Our electronics box is a tub of 2 mm aluminium sheet, 320 x 420 mm outside, open at the top. It needs a flat, stiff edge that a lid can seal on, to IP65, after many openings.

Take the middle of the opening as datum, x across the 320 mm side. The tub's walls end on a level plane, and your part stands on them. Ten M4 lid screws come from above, at (±173, −170), (±173, 0), (±173, 170) and (±90, ±223). Their nuts are of the press-in kind, need a 5.4 mm hole, and have a 7.9 mm body that stays below. A foam gasket, 334 x 434 mm outside and 8 mm wide, lies inside the screws and is squeezed from 3 to 2 mm. Units up to 298 mm wide pass through the opening. 100 a year.

Folding a flange from the tub's own 2 mm sheet would leave four open corners, just where a gasket leaks. A closed frame cut from one sheet has none. I laser-cut it from 4 mm 5052-H32, the same family as the tub, so that it can be welded on all round with a tight seam.

The opening is 316 x 416 mm, flush with the walls' inner faces, so nothing catches when units are lifted out. Outside it measures 364 x 464 mm, which leaves 9 mm from the side screws' centres to the edge, enough for the nuts' bodies.

The gasket's outer edge lies at x = 167 and the screw holes begin at 170.3, so no screw pierces the seal. That also keeps water that creeps down a thread outside the box. The thickness of 4 mm gives the press-in nuts a sound seat and keeps the rim flat between screws up to 180 mm apart. The outer corners are rounded to 20 mm and the inner ones to 12 mm.

The model, in build123d:

```python
"""Box rim."""

import math
from build123d import *

SIDES = (-1, 1)
LOW = (Align.CENTER, Align.CENTER, Align.MIN)
PITCH = {3: 0.5, 4: 0.7, 5: 0.8, 6: 1, 8: 1.25, 10: 1.5, 16: 2, 35: 1}
CLINCH = {4: (5.4, 7.9, 2), 5: (6.4, 8.7, 2), 6: (8.7, 11, 4)}  # shank, body, height
LEAD_IN = 0.7  # the chamfers that let the O-rings in


def outline(corners, inset=0, plane=Plane.XY):
    """A face through corners (u, v) or (u, v, radius), counter-clockwise, drawn in by inset."""
    points = [Vector(*c[:2]) for c in corners]
    ends, edges = [], []
    for k, p in enumerate(points):
        a, b = (p - points[k - 1]).normalized(), (points[(k + 1) % len(points)] - p).normalized()
        turn = math.atan2(a.cross(b).Z, a.dot(b))
        inward = (Vector(-a.Y, a.X) + Vector(-b.Y, b.X)).normalized()
        p, way = p + inward * inset / math.cos(turn / 2), math.copysign(1, turn)
        r = corners[k][2] - way * inset if len(corners[k]) > 2 and corners[k][2] else 0
        run = max(r, 0) * abs(math.tan(turn / 2))
        ends.append((p - a * run, p + inward * way * r * (1 / math.cos(turn / 2) - 1) if r > 0 else None, p + b * run))
    for k, (start, middle, end) in enumerate(ends):
        if (start - ends[k - 1][2]).length > 1e-6:
            edges.append(Edge.make_line(ends[k - 1][2], start))
        if middle is not None:
            edges.append(Edge.make_three_point_arc(start, middle, end))
    return plane * Face(Wire(edges))


def rod(at, way, d, length, mode=Mode.ADD):
    with Locations(Plane(at, z_dir=way)):
        Cylinder(d / 2, length, align=LOW, mode=mode)


def bore(at, way, d, length):
    rod(at, way, d, length, Mode.SUBTRACT)


def drilled(holes):
    for h in holes:
        start, way = Vector(h.at), Vector(h.way).normalized()
        bore(start - way, way, h.d, h.depth + (1 if "blind" in h.kind else 2))
        if h.kind == "blind tap":
            bore(start, way, h.d - PITCH[h.d], h.depth + 3 * PITCH[h.d])
        if h.kind == "blind ream":
            bore(start, way, h.d - 0.2, h.depth + 2)
        if h.kind in ("sink", "seal"):  # for ISO 10642 heads, or to let an O-ring in
            head = 2.24 * int(h.d) if h.kind == "sink" else h.d + 2 * LEAD_IN
            with Locations(Plane(start - way, z_dir=way)):
                Cone(head / 2 + 1, 0, head / 2 + 1, align=LOW, mode=Mode.SUBTRACT)


def oblong(w, h, r=0, u=0, v=0):
    return [(u + i * w / 2, v + j * h / 2, r) for i, j in ((-1, -1), (1, -1), (1, 1), (-1, 1))]


BOX_W = 320
BOX_L = 420
BOX_T = 2
BOX_RIM = 22
RIM_T = 4
LID_SCREWS = [(s * (BOX_W / 2 + 13), y) for s in SIDES for y in (-170, 0, 170)] + [(x, s * (BOX_L / 2 + 13)) for s in SIDES for x in (-90, 90)]
LID = oblong(BOX_W + 2 * BOX_RIM, BOX_L + 2 * BOX_RIM, 20)
corners = LID
plane = Plane.XY
thickness = RIM_T
cuts = [oblong(BOX_W - 2 * BOX_T, BOX_L - 2 * BOX_T, 12), *[(x, y, CLINCH[4][0]) for x, y in LID_SCREWS]]
holes = ()

with BuildPart() as p:
    extrude(outline(corners, plane=plane), thickness, plane.z_dir)
    for cut in cuts:
        if isinstance(cut, list):
            extrude(outline(cut, plane=plane), thickness, plane.z_dir, mode=Mode.SUBTRACT)
        else:
            bore(plane.from_local_coords((cut[0], cut[1], -1)), plane.z_dir, cut[2], thickness + 2)
    drilled(holes)

result = p.part
```
